Where a servo's lead leaves its case, something has to close the opening and keep tugs away from the solder joints.
- The lead is three round wires side by side, each 1.5 mm across.
- The wall is 1.2 mm thick. Its opening is 3.0 mm high and 6.4 mm wide inside. Over the outer half of the wall it widens to 7.6 mm.
- The opening's lower side is a separate cover, fitted afterwards, so the part can be laid in from below.
- Inside the wall there is room for 8.4 mm of width, 2.5 mm above and below the lead's middle, and 2.5 mm of depth.
- Nothing but the wires may stand out of the wall, because the case swings into a tight cut-out.
- The lead is pulled and pushed by hand during fitting. The air is damp.
- 100,000 a year are needed.

Closing the gap and gripping the wires both call for squeeze, so the part is moulded in EPDM rubber, which stands damp air. The neck is 0.5 mm larger than its opening each way, 6.9 × 3.5 mm, and is pressed tight when the cover goes on. The slot for the wires is 4.3 × 1.3 mm against 4.5 × 1.5 mm of lead, so the same squeeze grips them.

A pull on the lead is taken by a flange inside the wall, 8.2 × 4.8 mm and 0.9 mm thick. The usual second flange outside would stand proud of the case. Instead, the neck flares within the outer half of the wall, to 7.5 mm at its outer face. It wedges in the 6.4 mm opening when the lead is pushed.

That face is moulded 0.3 mm inside the wall, because rubber keeps its volume when squeezed. A neck moulded flush would hold about 25 mm³, and the opening round the wires holds only about 18 mm³. If half of the other 7 mm³ went outward, the face, some 17 mm² round the wires, would stand about 0.2 mm out of the wall. The set-back takes 6.6 mm³ off the neck and leaves 5.0 mm³ of the opening free in front of it. The neck's remaining 18.3 mm³ is pressed into the 12.8 mm³ behind; half of the other 5.5 mm³ goes outward, and the free 5.0 mm³ takes it within the wall.

The mould parts on the wires' middle plane, and a side core forms the slot.

The part in build123d (millimetres):

```python
"""Grommet. Along x from the outer face of the end wall."""

from build123d import *

LOWER_SEAM = 3
WALL = 1.2
WIRE_D, LEAD_Z = 1.5, 4.5
GROMMET_W, GROMMET_H, GROMMET_FLANGE, GROMMET_FLARE = 6.4, 2 * (LEAD_Z - LOWER_SEAM), 0.9, 0.6
GROMMET_SQUEEZE, WIRE_GRIP = 0.5, 0.2  # the neck is moulded this much larger than its notch, the slot smaller than the wires
GROMMET_SET_BACK = 0.3  # the neck ends this far inside the wall, and bulges into the room when squeezed


def flared_neck(width, length):
    """The plan of the grommet's neck, along -x from the end wall's outer face; it widens outward, so that it can't be pushed in."""
    with BuildSketch() as plan:
        Polygon((0, -width / 2 - GROMMET_FLARE), (0, width / 2 + GROMMET_FLARE), (-WALL / 2, width / 2), (-length, width / 2),
                (-length, -width / 2), (-WALL / 2, -width / 2), align=None)
    return plan.sketch


neck_l = WALL + 0.05
with BuildPart() as grommet:
    extrude(flared_neck(GROMMET_W + GROMMET_SQUEEZE, neck_l), (GROMMET_H + GROMMET_SQUEEZE) / 2, both=True)
    Box(2 * GROMMET_SET_BACK, 2 * GROMMET_W, 2 * GROMMET_H, mode=Mode.SUBTRACT)  # sets the outer face back
    with BuildSketch(Plane.YZ.offset(-neck_l)):  # the flange takes a pull on the lead
        RectangleRounded(GROMMET_W + 2 * GROMMET_FLANGE, GROMMET_H + 2 * GROMMET_FLANGE, 0.8)
    extrude(amount=-GROMMET_FLANGE)
    with BuildSketch(Plane.YZ):  # grips the three wires
        SlotOverall(3 * WIRE_D - WIRE_GRIP, WIRE_D - WIRE_GRIP)
    extrude(amount=-neck_l - GROMMET_FLANGE, mode=Mode.SUBTRACT)

result = grommet.part
```
